Under the swinging link of a lifting arm, two air lines need a smooth guide so that they don't sag or rub on steel. Two clips already hang there to hold it.

- The clips have 18.3 mm bores in line, are 30 mm long, and stand 343 mm apart between centres. The guide is glued into both.
- It must carry one 8 mm and one 4 mm line side by side, drawn in on a cord.
- Above the middle of each clip's bore sits an M5 cap screw, turned from below with a 4 mm hexagon key. The screws must be reachable with the guide in place.
- It carries only the lines' weight, indoors in slight oil mist.
- One for each arm, 40 a year.

This can be a length of plain tube. PVC is smooth inside, glues well and needs only a saw and a drill.

An outside of 18 mm suits the clips with 0.3 mm for glue. The wall is 1.5 mm, so the inside is 15 mm, against the 12 mm that the two lines need side by side. The spare 3 mm lets them be drawn through and slide a little.

The length is 373 mm: 343 between the clips' centres and half a clip at each end. The guide therefore ends flush with the clips and is glued over their full 30 mm.

Two 5.5 mm holes go right across the tube, 15 mm from each end. A 4 mm hexagon key measures 4.6 mm over its corners, so it passes through both walls to the screw above while the lines are out. The holes must face up and down when the glue sets.

The model, in build123d:

```python
"""Guide tube."""

from build123d import *

GUIDE_D = 18
CLIP_L = 30
CLIP_X = (100, 443)
DOWN = (0, 0, -1)
ON_BASE = (Align.CENTER, Align.CENTER, Align.MIN)


def outline(points, plane=Plane.XY):
    """A closed outline; a third number rounds that corner."""
    with BuildSketch() as sketch:
        Polygon(*[p[:2] for p in points], align=None)
        for x, y, *radius in points:
            if radius:
                fillet(sketch.vertices().sort_by_distance((x, y, 0))[0], radius[0])
    face = sketch.sketch.face()
    return plane * (face if face.normal_at().Z > 0 else -face)


def half(*points):
    """The half section (radius, z) of a turned shape."""
    return outline(points, Plane.XZ)


def sink(spots, way, *profile):
    """Cuts a round hole with this (radius, depth) profile at each spot."""
    with BuildPart() as tool:
        revolve(half((0, profile[0][1]), *profile, *([(0, profile[-1][1])] if profile[-1][0] else [])), Axis.Z)
    with Locations(*[Plane(spot, z_dir=way) for spot in spots]):
        add(tool.part, mode=Mode.SUBTRACT)


def through(spots, way, d, depth, lead=0, both=False):
    mouth = [(d / 2 + lead, 0), (d / 2, lead)] if lead else [(d / 2, 0)]
    sink(spots, way, *mouth, *([(d / 2, depth - lead), (d / 2 + lead, depth)] if both else [(d / 2, depth)]))


def ring(bore, d, t, lead=0):
    with BuildPart() as piece:
        Cylinder(d / 2, t, align=ON_BASE)
        through([(0, 0, t)], DOWN, bore, t, lead, both=bool(lead))
    return piece.part


length = CLIP_X[1] - CLIP_X[0] + CLIP_L
with BuildPart() as piece:
    add(ring(GUIDE_D - 3, GUIDE_D, length))
    through([(GUIDE_D / 2, 0, z) for z in (CLIP_L / 2, length - CLIP_L / 2)], (-1, 0, 0), 5.5, GUIDE_D)  # the key reaches the clips' screws

result = piece.part
```
